- Houses a motor's encoder and carries its cable socket, to IP65.
- Datum: its seat on the rear bracket; depths run backward, x and y from the axis.
- Bracket: 60 mm square, 49.9 mm spigot 2.8 high, O-ring of 1.5 mm cord. M3 screws at (16.5, 26.8), (-16.5, -26.8), (26.8, -16.5); a fourth, at (-26.8, 16.5), earths the metal cap and passes right through.
- Four tie-bolt heads, 4.5 mm wide, stand 0.5 mm proud at (25.9, 15.8) and every 90 degrees.
- Hex keys pass at (±24.75, ±24.75).
- Inside: 44 mm board with plugs and wires, up to 18.7 deep.
- Socket: 9.7 x 7.4 mm, with ears 11.2 mm across and 3.2 thick on its lowest 5 mm, opening upward, centred at x = -15.6 and depth 12.4, seated 35 above the axis and glued in. Four M2 inserts round it, 16.6 x 7.8 apart.
- Behind: thin steel cap on a 1.5 mm sponge gasket to be squeezed to 1 mm.
- Up to about 100 °C; 20,000 a year.

So many bosses, pockets and recesses in one small housing call for injection moulding. PBT with glass fibre stands the heat and keeps the screw threads firm; the V0 grade suits a housing for electronics.

Walls are 1.7 mm and follow the recesses round screws and key paths. A 3 mm foot takes the M3 screws. At the spigot a groove leaves 1.2 mm for the 1.5 mm cord, a squeeze of a fifth.

The core forms the room from behind. The socket opens at right angles to that, so a slide forms its seat, the wire way and the insert holes in a block rising to 40 mm above the axis.

Pads 1 mm high stand round the cap's screws, outside the seal. The cap stops on them, so the sponge is always squeezed by a third and the thin steel isn't bent by the screws. Shallow pockets clear the tie-bolt heads, and deeper cores behind three of them keep the bosses from sinking.

The part in build123d (millimetres):

```python
"""Encoder cover."""

import functools
import math
from build123d import *

BREAK = 0.3  # lead-in chamfers of small pieces
CLEAR = {2: 2.4, 2.5: 2.9, 3: 3.4, 4: 4.5, 5: 5.5, 6: 6.6}
CAST_DRAFT = 1.0
MOULD_DRAFT = 0.6
CASE_GLAND = (1.2, 2.0)
MOTOR_SQUARE = 60
HALF = MOTOR_SQUARE / 2
RELIEF = 19.8
EDGE_R = 2.3
TIE_BOLT = (25.9, 15.8)
COVER_SCREW = (16.5, 26.8)
COVER_SPIGOT_D = 50
FOOT_T, STEP_AT, COVER_H, COVER_WALL = 3, 5, 18.7, 1.7
STEP_LEFT, STEP_RIGHT, STEP_TOP = -24.6, 5.1, 33.4
RECESS = (13, 23)  # inner corner of the recesses for the foot screws
DIAGONAL, KEY_NOTCH = 23.7, (-22.9, 25.8, 27.4)  # the notch lets a key reach the flange screw
BOSS_CORNER, EARTH_CORNER, ROOM_TOP = (23.5, 13.2), 12, 27
TOP_SCREW = (0, 30.5)
CAP_PILOT_D, CAP_PILOT_DEPTH, TOP_PILOT_DEPTH = 2.2, 10.3, 12.8
CAP_STOP_W = 3.8
EARTH_STOP_W = 5.4
STOP_REACH = 5
HEAD_POCKET, BOSS_CORE = (5, 1), (3.6, 7.5)
BLOCK, BLOCK_R, BLOCK_X, BLOCK_FOOT, BLOCK_TOP = (21.4, 12.6), 2.3, -15.6, 30.4, 40
BLOCK_AT = COVER_H - BLOCK[1] / 2
INSERTS, INSERT = (16.6, 7.8), (3, 4)
RECEPTACLE = (9.7, 7.4)
RECEPTACLE_SEAT = 35
LATCH_SLOT = (13, 3.6)
GASKET_GAP = 1
GASKET_INSET = 0.25
STOP_TOP = COVER_H + GASKET_GAP
EARTH_WASHER = (3.2, 6, 0.4)


def quarter_turns(corners, turns=range(4)):
    """The corners again after each of these quarter turns about the axis."""
    return [(*((x, y), (-y, x), (-x, -y), (y, -x))[k], *rest) for k in turns for x, y, *rest in corners]


def outline(corners):
    """A face through corners (x, y, radius)."""
    points = [Vector(*c[:2]) for c in corners]
    arcs = []
    for before, here, after, corner in zip(points[-1:] + points, points, points[1:] + points[:1], corners):
        radius = corner[2] if len(corner) > 2 else 0
        back, on = (before - here).normalized(), (after - here).normalized()
        half = math.radians(back.get_angle(on)) / 2
        run = radius / math.tan(half)
        crown = here + (back + on).normalized() * (radius / math.sin(half) - radius) if radius else None
        arcs.append((here + back * run, crown, here + on * run))
    edges = []
    for (start, crown, end), following in zip(arcs, arcs[1:] + arcs[:1]):
        if crown is not None:
            edges.append(Edge.make_three_point_arc(start, crown, end))
        edges.append(Edge.make_line(end, following[0]))
    face = Face(Wire(edges))
    return face if face.normal_at().Z > 0 else Face(Wire([e.reversed() for e in edges[::-1]]))


def chamfered(profile):
    """A turned profile (diameter, z, chamfer) as points (diameter, z); its two ends lie on faces."""
    points = []
    for k, (d, z, *chamfer) in enumerate(profile):
        if not chamfer:
            points.append((d, z))
            continue
        for d2, z2, *_ in (profile[k - 1], profile[(k + 1) % len(profile)]):
            share = chamfer[0] / math.hypot((d2 - d) / 2, z2 - z)
            points.append((d + (d2 - d) * share, z + (z2 - z) * share))
    return points


def half_section(profile):
    """The face that a closed turned profile encloses, ready to revolve about z."""
    return Face(Wire.make_polygon([(d / 2, 0, z) for d, z in chamfered(profile)]))


def drafted(height, angle):
    """What a diameter loses over that height."""
    return 2 * height * math.tan(math.radians(angle))


def level(z, face):
    return face.moved(Location((0, 0, z)))


def rectangle(width, height, radius, x=0, y=0):
    return outline([(x + i * width / 2, y + j * height / 2, radius) for i, j in ((1, -1), (1, 1), (-1, 1), (-1, -1))])


TIE_BOLTS = quarter_turns([TIE_BOLT])
COVER_SCREWS = quarter_turns([COVER_SCREW])
FOOT_SCREWS, EARTH_SCREW = quarter_turns([COVER_SCREW], (0, 2, 3)), COVER_SCREWS[1]
CORNER_SCREWS = quarter_turns([COVER_SCREW[::-1]], (0, 2, 3))
CAP_HOLES = {**{place: CLEAR[2.5] for place in (*CORNER_SCREWS, TOP_SCREW)}, EARTH_SCREW: EARTH_WASHER[0]}
INSERT_PLACES = [(i * INSERTS[0] / 2, j * INSERTS[1] / 2) for i in (-1, 1) for j in (-1, 1)]


def cover_outline(lugs=False, step=False):
    """The cover's wall seen from behind; lugs fills the screw recesses, step adds the raised top."""
    ledge = [(HALF, RELIEF, EDGE_R), (DIAGONAL, RELIEF, 3)]
    lug = [(RELIEF, DIAGONAL, 3), (RELIEF, HALF, EDGE_R)]
    recess = [(DIAGONAL + RELIEF - RECESS[1], RECESS[1], 1), (*RECESS, 3), (RECESS[0], HALF, 1)]
    top = [(STEP_RIGHT, HALF), (STEP_RIGHT, STEP_TOP, 1), (STEP_LEFT, STEP_TOP, 1)] if step else [(STEP_LEFT, HALF)]
    notch = [(STEP_LEFT, KEY_NOTCH[2], 1), (*KEY_NOTCH[:2], 2.5), (KEY_NOTCH[0], RELIEF, 3.8), (-HALF, RELIEF, 1.5)]
    return quarter_turns(ledge + (lug if lugs else recess), (2, 3, 0)) + top + notch


def cover_room():
    """The inside of the cover's wall, round its screw bosses."""
    side, (x, y) = HALF - COVER_WALL, (v - COVER_WALL for v in RECESS)
    diagonal = DIAGONAL + RELIEF - COVER_WALL * math.sqrt(2)
    corner = [(side, BOSS_CORNER[1], 1), (*BOSS_CORNER, 2.5), (BOSS_CORNER[0], diagonal - BOSS_CORNER[0], 1), (diagonal - y, y, 1),
              (x, y, 4)]
    left = KEY_NOTCH[0] + COVER_WALL
    top = [(x, ROOM_TOP, 1), (left, ROOM_TOP, 1), (left, EARTH_CORNER, 4), (-side, EARTH_CORNER, 1)]
    return quarter_turns(corner + [(x, side, 1)], (2, 3)) + corner + top


def step_room():
    """The hollow of the raised top, under the encoder socket."""
    left, right, top = KEY_NOTCH[0] + COVER_WALL + 1, TOP_SCREW[0] - 3.6, STEP_TOP - COVER_WALL
    return [(left, ROOM_TOP - 2, 1), (right, ROOM_TOP - 2, 1), (right, top, 1), (left, top, 1)]


def block_plane(height):
    """A level plane through the middle of the socket block."""
    return Plane((BLOCK_X, height, BLOCK_AT), x_dir=(1, 0, 0), z_dir=(0, 1, 0))


@functools.cache
def cover_hollow():
    """What the core forms from behind."""
    with BuildPart() as hollow:
        extrude(level(COVER_H, outline(cover_room())), COVER_H - FOOT_T, dir=(0, 0, -1), taper=MOULD_DRAFT)
        extrude(level(COVER_H, outline(step_room())), COVER_H - STEP_AT - COVER_WALL, dir=(0, 0, -1), taper=MOULD_DRAFT)
    return hollow.part


@functools.cache
def socket_pockets():
    """What the slide forms from above: the receptacle's seat, its wire way and the inserts' holes."""
    with BuildPart() as pockets:
        for size in ((RECEPTACLE[0] + 0.2, RECEPTACLE[1] + 0.2), LATCH_SLOT):
            extrude(block_plane(BLOCK_TOP) * rectangle(*size, 0.3), BLOCK_TOP - RECEPTACLE_SEAT, dir=(0, -1, 0), taper=MOULD_DRAFT)
        extrude(block_plane(RECEPTACLE_SEAT) * rectangle(RECEPTACLE[0] - 1.6, RECEPTACLE[1] - 2, 0.5), RECEPTACLE_SEAT - BLOCK_FOOT,
                dir=(0, -1, 0), taper=MOULD_DRAFT)
        with BuildSketch(block_plane(BLOCK_TOP)):
            with Locations(*INSERT_PLACES):
                Circle(INSERT[0] / 2)
        extrude(amount=-INSERT[1] - 1)
    return pockets.part


def cap_seat():
    """The outline of the gasket and of the stops."""
    with BuildSketch(mode=Mode.PRIVATE) as seat:
        add(outline(cover_outline(step=True)))
        offset(amount=-GASKET_INSET)
    return seat.face()


def cap_stops(play=0.0):
    """Pads round the cap's screws, outside the seal: the cap rests on them and squeezes its sponge gasket by a third."""
    pads = []
    for x, y in CAP_HOLES:
        width = (EARTH_STOP_W if (x, y) == EARTH_SCREW else CAP_STOP_W) + play
        i, j = (math.copysign(STOP_REACH, v) if v else 0 for v in (x, y))
        pads.append(rectangle(width + abs(i), width + abs(j), width / 2 - 0.1, x + i / 2, y + j / 2))
    return pads


gland = COVER_SPIGOT_D - 0.1 + 2 * CASE_GLAND[0]
with BuildPart() as cover:
    extrude(level(FOOT_T, outline(cover_outline(lugs=True))), FOOT_T, dir=(0, 0, -1), taper=CAST_DRAFT)
    extrude(level(FOOT_T, outline(cover_outline())), STEP_AT - FOOT_T)
    extrude(level(STEP_AT, outline(cover_outline(step=True))), COVER_H - STEP_AT, taper=MOULD_DRAFT)
    extrude(block_plane(BLOCK_FOOT) * rectangle(*BLOCK, BLOCK_R), BLOCK_TOP - BLOCK_FOOT, taper=MOULD_DRAFT)
    with BuildSketch(Plane.XY.offset(COVER_H)):
        add(cap_stops())
        add(cap_seat(), mode=Mode.INTERSECT)
    extrude(amount=GASKET_GAP)
    add(cover_hollow(), mode=Mode.SUBTRACT)
    add(socket_pockets(), mode=Mode.SUBTRACT)
    revolve(half_section([(0, 0), (gland + 2 * BREAK, 0), (gland, BREAK), (gland, CASE_GLAND[1]), (COVER_SPIGOT_D + 0.1, CASE_GLAND[1]),
                          (COVER_SPIGOT_D + 0.1, FOOT_T), (0, FOOT_T)]), Axis.Z, mode=Mode.SUBTRACT)
    with Locations(*FOOT_SCREWS):
        Hole(CLEAR[3] / 2, FOOT_T)
    with Locations((*EARTH_SCREW, 0)):
        Cone(CLEAR[3] / 2, (CLEAR[3] + drafted(STOP_TOP, MOULD_DRAFT)) / 2, STOP_TOP, align=(Align.CENTER, Align.CENTER, Align.MIN),
             mode=Mode.SUBTRACT)
    for places, depth in ((CORNER_SCREWS, CAP_PILOT_DEPTH), ([TOP_SCREW], TOP_PILOT_DEPTH)):
        with Locations(*[(x, y, STOP_TOP) for x, y in places]):
            Cone((CAP_PILOT_D - drafted(depth, MOULD_DRAFT)) / 2, CAP_PILOT_D / 2, depth, align=(Align.CENTER, Align.CENTER, Align.MAX),
                 mode=Mode.SUBTRACT)
    # pockets for the tie bolts' heads; cores lighten the bosses behind them
    for places, (size, depth) in ((TIE_BOLTS, HEAD_POCKET), (quarter_turns([TIE_BOLT], (0, 2, 3)), BOSS_CORE)):
        with Locations(*places):
            Cone(size / 2, (size - drafted(depth, CAST_DRAFT)) / 2, depth, align=(Align.CENTER, Align.CENTER, Align.MIN),
                 mode=Mode.SUBTRACT)

result = cover.part
```
